Wet coffee pucks and drips fall from a brewer and must reach a round steel chute below it, and this part catches them; take the chute's axis and top edge as zero. The chute is 102 mm outside and 99 inside; the brewer's underside is 90 up and spans 40 left to 100 right and 42 in front to the bulkhead at 58 behind, with the side wall 68.8 to the left. On the way a shelf at 38 to 40 up has an opening from 53.9 left to 77.6 right and 54.6 to front and back, with corners of 35 radius. Staff lift the part out for washing once the brewer is off; 300 a year.

The mouth must be as wide as the brewer, yet the chute sits off to its left, so the funnel is lopsided. Its mouth is 159 × 111 mm, shifted 25.5 to the right, and lies 86 up: 4 mm under the brewer, so little can splash past.

Wet grounds stick to shallow walls. The right side leans 54 mm over 86, which is 58 degrees, and its corners come to about 54. Only the short step into the outlet is flatter.

The throat is 102 mm outside and stands on the chute's edge. Below it a spigot 10 mm long and 97 across drops into the 99 mm bore, so the funnel needs no fastener and lifts straight out. The shelf's opening follows its section with about 1.5 mm all round, which keeps it from turning.

Polypropylene sheds coffee and stands washing. Moulding gives a smooth wall without seams. It is 2 mm thick measured level; square to the surface that leaves about 1.6 mm at the leaning corners and 1.2 at the root of the shoulder on the right, enough for a part that carries only pucks and drips. Everything below the mouth narrows downward, so a plain two-part mould, split at the rim, releases it.

The model, in CadQuery:

```python
"""Grounds funnel. Zero is the chute's axis and top edge; +Y points to the brief's right and +X to its front."""

import cadquery as cq

GROUNDS_CHUTE = 102
CATCH_MOUTH = (86, 111, 159, 25.5, 14)
CATCH_WALL = 2
CATCH_SPIGOT = (97, 10)


def tub(rows):
    """A body through rounded rectangles (height, width, depth, middle, radius)."""
    sections = [
        cq.Sketch().rect(w, depth).vertices().fillet(r).reset().moved(cq.Location(cq.Vector(0, middle, z)))
        for z, w, depth, middle, r in rows
    ]
    return cq.Workplane("XY").placeSketch(*sections).loft(ruled=True)


def catch_row(z, inset=0):
    """The grounds funnel's section at a height above the chute."""
    throat = (0, GROUNDS_CHUTE, GROUNDS_CHUTE, 0, GROUNDS_CHUTE / 2 - 0.5)
    _, w, depth, middle, r = (low + (high - low) * z / CATCH_MOUTH[0] for low, high in zip(throat, CATCH_MOUTH))
    return z, w - 2 * inset, depth - 2 * inset, middle, r - inset


def catch_spigot(inset=0):
    d, length = CATCH_SPIGOT
    return [(z, size, size, 0, size / 2 - 0.5) for z, size in ((-length, d - 0.6 - 2 * inset), (0, d - 2 * inset))]


def catch_inside():
    return tub([*catch_spigot(CATCH_WALL), catch_row(2 * CATCH_WALL, CATCH_WALL), catch_row(CATCH_MOUTH[0], CATCH_WALL)])


# catches the puck and the brewer's drips; its shoulder stands on the chute, and it lifts out for washing once the brewer is off
funnel = (
    tub([catch_row(0), CATCH_MOUTH])
    .union(tub(catch_spigot()))
    .cut(catch_inside())
)

result = funnel
```
